The front levelling rod of a picking robot swings about a fixed point on the head plate, and this part is its journal. From the plate's front face, a spot face 15.4 mm across goes 4 deep, an 8 mm bore goes 4 deeper and an M6 thread follows; the rod's eye is centred 12.7 in front of the face, and carries two dry polymer bushes with 8.05 bores and 15 mm flanges, 11.2 over all. An M6 bolt with a 13 mm hexagon head clamps the part with 6.7 kN, the rod brings up to 220 N in both directions, any play tilts the robot's tool, and 150 are needed a year.

Play and wear decide here. Dry polymer bushes want a hard, smooth shaft, so the sleeve is 420 stainless, turned, hardened and ground to 8 mm. The pressure is low: the journal's groove and taper leave 10.2 of the two bushes' 11 mm to run on, and 220 N on 8 x 10.2 mm is 2.7 MPa.

The journal is 11.4 long, 0.2 more than the bushes, so the bolt's head clamps the sleeve and never the rod. A collar 15 across and 11 long stands in the spot face and brings the rod to its 12.7 mm. It also gives the inner flange a full face to run on.

Below the collar a pilot, 7.96 across and 3 long, centres the sleeve in the plate; the bolt has play in the 6.1 bore and could not do it. Both ends taper to 7.7 for easy entry. On that narrow end the clamping force makes about 400 MPa, one more reason for hardened steel.

On both sides of the collar, at the root of the journal and of the pilot, runs a relief groove 0.5 wide and 7.7 across, because no grinding wheel leaves a sharp corner. The bores of plate and bush clear the sleeve by only 0.02 to 0.025 mm a side, so a root radius of 0.2 would hold the collar about 0.1 off its seat and rub on the inner bush. The grooves are turned before hardening, with corners of 0.1 radius at most, which stay inside both bores. They leave the same section as the narrow end, and 2.1 mm of the pilot at full diameter to centre the sleeve.

The model, in CadQuery:

```python
"""Anchor sleeve."""

import cadquery as cq

MID = 53  # working plane, behind the head's front face
PLAY = 0.04
SPOT_DEPTH = 4
EYE_HALF = 4.6
BUSH_BORE = 8
BUSH_FLANGE = 1
JOURNAL_D, JOURNAL_L, SLEEVE_BORE = BUSH_BORE, 2 * (EYE_HALF + BUSH_FLANGE) + 0.2, 6.1  # the bush's standard shaft, ground to h6
COLLAR_D, SLEEVE_PILOT_D, SLEEVE_PILOT, SLEEVE_END_D = 15, BUSH_BORE - PLAY, 3, 7.7
ROOT_GROOVE = 0.5  # width of the grinding relief on both sides of the collar, SLEEVE_END_D across; corners R0.1 at most
PIVOT_COLLAR = 3
CRANK_OUT = 57
ANCHOR_COLLAR = CRANK_OUT + PIVOT_COLLAR - MID + SPOT_DEPTH


def sleeve_profile(collar, pilot, stock=0):
    """Outside (r, z) of a rod pivot's sleeve, from the journal's end; the collar seats at z = 0. stock: a side, before grinding."""
    r, spigot, end, top = JOURNAL_D / 2 + stock, SLEEVE_PILOT_D / 2 + stock, SLEEVE_END_D / 2, collar + JOURNAL_L
    points = [(end, top), (r, top - 3 * (r - end)), (r, collar + ROOT_GROOVE), (end, collar + ROOT_GROOVE), (end, collar),
              (COLLAR_D / 2, collar), (COLLAR_D / 2, 0)]
    return points + [(end, 0), (end, -ROOT_GROOVE), (spigot, -ROOT_GROOVE), (spigot, 3 * (spigot - end) - pilot), (end, -pilot)] if pilot else points


collar = ANCHOR_COLLAR
pilot = SLEEVE_PILOT

result = (
    cq.Workplane("XZ")
    .polyline([(SLEEVE_BORE / 2, collar + JOURNAL_L), *sleeve_profile(collar, pilot), (SLEEVE_BORE / 2, -pilot)])
    .close()
    .revolve(360, (0, 0, 0), (0, 1, 0))
)
```
